- Job: in a crawler's sealed hull, keep two greased bevel gear pairs away from a circuit board and its leads, and hold those leads in place above the gears.
- Datum: the drive axle's line at the hull's mid-plane.
- Gears: tips turn at 30.7 mm radius about the axle.
- Hull bay, open at the top: 79 mm wide beside the axle, 86 mm from 28 mm ahead of it and from 28 mm behind it. Its floor is 35 mm below datum. A ledge 31 mm above datum reaches 46 mm out each side, with an M3 thread 43 mm out, in line with the axle.
- Behind: a motor plate from 33 to 45 mm, its top 20 mm above datum, its four corners cut off by 6 mm. It stands on a sill 48 mm wide and 9 mm high.
- Ahead: the board's edge at 36 mm.
- Above: the hull's lid at 60.5 mm.
- Leads: four of 4 mm and one of 3 mm that passes twice, running fore and aft, fitted by hand.
- Motors must lift out once this part is off.
- 60 a year.

The part has to drop in from above, close two sides and grip six runs of lead. Thin walls with snap-in slots would take many set-ups to mill, and 60 a year do not justify a mould, so it is sintered from PA12 powder, roof up and without supports.

The 2 mm roof passes 1.8 mm over the gear tips. Its edges thicken to 3.5 mm and rest on the ledge. The front wall stands between gears and board and ends 0.5 mm above the floor. At the rear the motor plate already closes the lower part, but for a gap of 19 x 9 mm at the floor on each side of its sill, well below the leads, and for its cut corners. The upper two leave openings less than 4 mm across, too small for a loop of lead. So a short wall stops 0.5 mm above the plate.

Two combs, each 3 mm thick, have round seats 0.2 mm wider than the leads. Their throats are 0.8 of a lead's diameter, so a lead snaps in and stays. Side fences 12.5 mm high keep slack off the hull's walls. The screw slots are 3.4 mm wide and open to the sides.

CAD program (CadQuery, mm):

```python
"""Gear guard. z is up and the front is toward -y. The datum, the drive axle's line at the hull's mid-plane, lies at x = 0, y = 150, z = 50."""

import cadquery as cq

SIDES = (1, -1)  # left, right
CLEARANCE = {2: 2.4, 2.5: 2.9, 3: 3.4, 4: 4.5, 5: 5.5, 6: 6.6}  # ISO 273 medium
LEAD = 0.5  # chamfer along the roof's lower outer edges
MODULE = 1.5
AXLE_TEETH = 25
LARGE_TEETH = 36
TRAIN_TEETH = [AXLE_TEETH] * 5 + [LARGE_TEETH] * 3 + [AXLE_TEETH]  # front axle, 3 idlers, middle axle, 3 idlers, rear axle
TRAIN_Y = [sum(MODULE * (a + b) / 2 for a, b in zip(TRAIN_TEETH[:k], TRAIN_TEETH[1:])) for k in range(9)]
AXLE_Y = TRAIN_Y[::4]
PLATE_TOP = 70
SHIELD_FRONT, SHIELD_REAR, SHIELD_ROOF, SHIELD_T, SHIELD_PLAY, SHIELD_SCREW_X = 115.5, 194, 82.5, 2, 0.5, 43
COMB_Y, COMB_T, COMB_TOP = (138, 180), 3, 97
BAY_X = 39.5
BAY_WIDE_X = 43
BAY_FLOOR = 15
MOUTH_X = 46
MOUTH_Z = 81


def front_plane(y):
    return cq.Workplane("XZ", origin=(0, y, 0))


SHIELD_TOP = SHIELD_ROOF + SHIELD_T


def both_halves(points):
    return points + [(-x, z) for x, z in points[::-1]]


def make_gear_guard():
    wide, narrow, long = MOUTH_X - SHIELD_PLAY, BAY_WIDE_X - SHIELD_PLAY, SHIELD_REAR - SHIELD_FRONT
    fence = BAY_X - SHIELD_PLAY

    # with the motor plate it shuts the bevel gears off from board and leads
    roof = [
        (BAY_X, SHIELD_ROOF),
        (BAY_X, MOUTH_Z),
        (wide - LEAD, MOUTH_Z),
        (wide, MOUTH_Z + LEAD),
        (wide, SHIELD_TOP),
        (fence, SHIELD_TOP),
        (fence, COMB_TOP),
        (fence - SHIELD_T, COMB_TOP),
        (fence - SHIELD_T, SHIELD_TOP),
    ]
    guard = front_plane(SHIELD_REAR).polyline(both_halves(roof)).close().extrude(long)

    for y, bottom in ((SHIELD_FRONT + SHIELD_T, BAY_FLOOR), (SHIELD_REAR, PLATE_TOP)):
        low = bottom + SHIELD_PLAY
        wall = [(narrow - 1, low), (narrow, low + 1), (narrow, SHIELD_ROOF)]
        guard = guard.union(front_plane(y).polyline(both_halves(wall)).close().extrude(SHIELD_T))

    # gaps across the fences
    for y in COMB_Y:
        gap = (
            front_plane(y + COMB_T / 2)
            .center(0, (SHIELD_TOP + COMB_TOP) / 2)
            .rect(2 * fence, COMB_TOP - SHIELD_TOP)
            .extrude(SHIELD_TOP - MOUTH_Z)
        )
        guard = guard.cut(gap)

    # the screws' slots, open to the sides
    slots = (
        cq.Workplane("XY", origin=(0, 0, MOUTH_Z))
        .pushPoints([(s * wide, AXLE_Y[1]) for s in SIDES])
        .slot2D(2 * (wide - SHIELD_SCREW_X) + CLEARANCE[3], CLEARANCE[3])
        .extrude(SHIELD_TOP - MOUTH_Z)
    )
    return guard.cut(slots)


result = make_gear_guard()
```
